A reclining backrest is locked on each side by a short cross rod, 7.94 mm thick, and this part supports the rod's inner end. Take the backrest's hinge as origin, with height along the back. Locked, the rod lies 62 mm up; to release, it rises by 11.1 mm. The back's sheet-metal pan has its rear face 27 mm in front of the rod and begins at a height of 100 mm. A block that lifts the rod sits directly beside this part, and the rod sticks out 11.9 mm beyond it. A crank turns above, down to a height of 150 mm. A heavy patient leaning back pushes the rod's end fore and aft with up to 1.2 kN. Two per chair makes 600 a year.

The rod needs to slide up and down but not fore and aft, so the part is a plate with an upright slot, hung from the pan. It is laser cut from 9.53 mm S355. That thickness leaves 0.5 mm to the lifting block, and the rod's end still passes right through.

The slot is 8.34 mm wide, 0.4 more than the rod, and 20 mm long, which gives the rod half a millimetre to spare at both ends of its stroke. At least 8.8 mm of steel stands on either side.

From the slot the plate slants forward to the pan and meets it along a 40 mm edge, where it is welded. Where the pan begins the plate is 34 mm deep: 1.2 kN × 38 mm = 46 N m on 1,860 mm³ is about 25 MPa. The top ends at 140 mm, 10 below the crank.

The part in CadQuery (millimetres):

```python
"""Latch guide. Bears the latch rod's inner end"""

import math
import cadquery as cq

T10 = 9.53
LATCH_Z = 62
LATCH_D = 7.94
THROW, LIFTER_SWING = 18, 36
LATCH_LIFT = round(2 * THROW * math.sin(math.radians(LIFTER_SWING / 2)), 2)
RIB_FRONT = 27
BACK_PAN = (100, 605)

low, top = LATCH_Z - 12, BACK_PAN[0] + 40
guide = (
    cq.Workplane("XZ")
    .polyline([(-13, low), (13, low), (RIB_FRONT, BACK_PAN[0]), (RIB_FRONT, top), (12, top), (-13, 88)])
    .close()
    .extrude(T10 / 2, both=True)
    .edges("|Y")
    .fillet(3)
    .pushPoints([(0, LATCH_Z + LATCH_LIFT / 2)])
    .slot2D(LATCH_LIFT + LATCH_D + 1, LATCH_D + 0.4, 90)
    .cutThruAll()
)

result = guide
```
